Each cleaning pad of a window robot is a ring that snaps under a driven wheel. Air is sucked up through the middle at 3,200 Pa below the outside, and none may slip in between wheel and ring. This part seals that joint. Radii are from the wheel's axis.

- Its seat in the wheel's underside runs from 43.6 to 48.35 mm. At six evenly spaced lugs it widens to 50.45 mm over 24°.
- The ring's flat flange starts at 45.5 mm and lies 1.4 mm from the seat when latched.
- Under the middle of each lug the flange has a window about 6.5 mm wide, reaching out to 51.1 mm.
- Six latches hold the ring with about 30 N each.
- The user takes the ring off for every wash; the seal stays on the wheel and gets wet.
- 120,000 a year.

The latches set the limit: a seal that pushes too hard would spring the ring off, so it has to be very soft. I choose closed-cell EPDM sponge of about 20 kPa at a quarter squeeze. It doesn't soak up water.

At 2 mm thick in a 1.4 mm gap it is squeezed by 30%. Some 850 mm² of contact at about 25 kPa gives 20 to 25 N, against 180 N from six latches. The contact pressure is still several times the 3.2 kPa it seals.

The shape is a flat band from 43.7 to 48.25 mm with six tabs, 23° wide, that fill the lugs. Each tab has a tongue reaching 51.2 mm, just past the edge of the window in the flange, which would otherwise leak.

A flat shape of one thickness is die-cut from self-adhesive sheet and stuck into the seat.

The model, in build123d:

```python
"""Rim band. Soft closed-cell EPDM sponge (20 kPa at a quarter), squeezed by 30% with some 25 N; a tongue on each tab shuts the window under a latch."""

import math
from build123d import *

COLLAR_R = 49.5
COLLAR_STEP = 1.2
BAY_ANGLE = 30
LATCHES = 6
LATCH_W = 5.5
SLIT_W = 1.1
WHEEL_PLAY = 0.25
WHEEL_R = COLLAR_R - WHEEL_PLAY
BAND_R = 43.6
BAND_T = 2
CUT = Mode.SUBTRACT


def section(profile):
    """An upright face from its corners (x, z); a third number rounds that corner."""
    with BuildSketch() as outline:
        Polygon(*[p[:2] for p in profile], align=None)
        for p in profile:
            if len(p) == 3:
                fillet(outline.vertices().sort_by_distance(p[:2])[0], p[2])
    return outline.sketch.face().rotate(Axis.X, 90)


def turned(*profile, angle=360):
    """A ring or a sector about z from its section (r, z)."""
    return Solid.revolve(section(profile).rotate(Axis.Z, -angle / 2), angle, Axis.Z)


def annulus(r0, r1, t):
    with BuildPart() as ring:
        with BuildSketch():
            Circle(r1)
            Circle(r0, mode=CUT)
        extrude(amount=t)
    return ring.part


def around(solid, count, start=0):
    return [solid.rotate(Axis.Z, start + k * 360 / count) for k in range(count)]


lug = COLLAR_R + COLLAR_STEP
with BuildPart() as band:
    add(annulus(BAND_R + 0.1, WHEEL_R - 1, BAND_T))
    for r, angle in ((lug - 0.4, BAY_ANGLE - 7), (lug + 0.5, math.degrees((LATCH_W + 1.6 * SLIT_W) / lug))):
        add(around(turned((BAND_R + 1, 0), (r, 0), (r, BAND_T), (BAND_R + 1, BAND_T), angle=angle), LATCHES))

result = band.part
```
